On top of a 60 mm square post sits a single-point load cell that weighs yarn cones on a short belt, and this part, welded to the post's top, joins the two and protects the cell when somebody leans on the belt. Measured from the post's axis, the cell's foot covers 35 to 75 mm to one side, 36 mm wide, with M6 threads opening downwards at 45 and 62 mm; the belt's cradle, 70 mm wide, passes 44 mm above this part and reaches 157 mm to both sides. A lean of 800 N at the belt's mid-length, up to 110 mm to either side, must be caught after about 0.5 mm, adjustably; 30 a year are needed.

The cell's screws must come from below, and at 45 and 62 mm they lie outside the post, so a plate that overhangs the post leaves them open to a key. It has two 6.6 mm holes there.

The same plate carries the overload stops. Two M8 threads at 110 mm on either side, under the belt's edges, take long screws that stand up under the cradle. They are set to the 0.5 mm gap and locked with nuts.

With 800 N on one stop, the lever to the post's face is 80 mm. In a plate 84 mm wide and 8 mm thick that makes 64,000 / 896 = 71 MPa, well inside S235. Eight millimetres also gives the M8 thread six turns.

The plate is 260 mm long, 20 mm past each stop, laser-cut with 8 mm corners and then tapped.

The model, in CadQuery:

```python
"""Scale seat. x and y run from the post's axis, and z from the floor; the cell's foot stands on the top face, z = 641, on the -y side."""

import cadquery as cq

CLEAR = {3: 3.4, 4: 4.5, 5: 5.5, 6: 6.6, 8: 9, 10: 11, 12: 13.5, 16: 17.5}  # ISO 273, medium
PLATE_T = 8
CELL_Z = 641
CELL_PADS = (45, 62)
OVERLOAD_Y = 110


def make_scale_seat():
    return (
        cq.Workplane("XY", origin=(0, 0, CELL_Z - PLATE_T))
        .rect(2 * 42, 2 * (OVERLOAD_Y + 20))
        .extrude(PLATE_T)
        .edges("|Z")
        .fillet(8)
        .faces(">Z")
        .workplane(origin=(0, 0, CELL_Z))
        .pushPoints([(0, -y) for y in CELL_PADS])
        .hole(CLEAR[6])
        .pushPoints([(0, -OVERLOAD_Y), (0, OVERLOAD_Y)])
        .hole(8)
    )


result = make_scale_seat()
```
